- A toggle latch pulls down on a catch plate screwed to the outside of a hatch. The hatch's wall is 1.3 mm plastic, too thin to hold a thread; this part backs it from inside.
- Datum: the foot of the catch's hook, measured up the wall.
- The plate's two screws are tapping screws 2.2 × 9.5 mm, 6 mm above the datum and 4.25 mm each side of its middle. The plate is 0.8 mm thick.
- The hatch's stiffening ring lies below: stay at least 1 mm above the datum.
- Pull: up to 200 N along the wall, toward the datum.
- Opened before every flight, outdoors.
- Two per aircraft, 300 a year.

With 200 N on two small screws, the part needs depth for the thread and area for glue. Birch plywood gives both cheaply, and a laser cuts the outline and the pilot holes in one pass.

About 7 mm of screw is left behind the plate, the wall and the glue, so a 6 mm block takes all of its full thread, about 5 mm. Each screw carries 100 N, which bears on the wood with 100 / (2.2 × 5) = 9 MPa.

The block is 10.8 mm high and 22 mm wide. Less the screw holes, that gives about 230 mm² of glue on the wall, and a shear of 0.87 MPa. It starts 1.2 mm above the datum, clear of the ring, and leaves 4 mm of wood below the pilot holes, on the side the screws pull toward. The pilot holes are 1.6 mm.

The model, in CadQuery:

```python
"""Hatch catch block."""

import cadquery as cq

THICK_PLY = 6
SMALL_PILOT = 1.6
BACKING_HALF = 11
CATCH_HOLES = ((6, -4.25), (6, 4.25))

start = 1.2
end = 12
holes = CATCH_HOLES

block = (
    cq.Workplane("XY")
    .moveTo((start + end) / 2, 0)
    .rect(end - start, 2 * BACKING_HALF)
    .extrude(THICK_PLY)
    .cut(
        cq.Workplane("XY")
        .pushPoints(holes)
        .circle(SMALL_PILOT / 2)
        .extrude(THICK_PLY)
    )
)

result = block
```
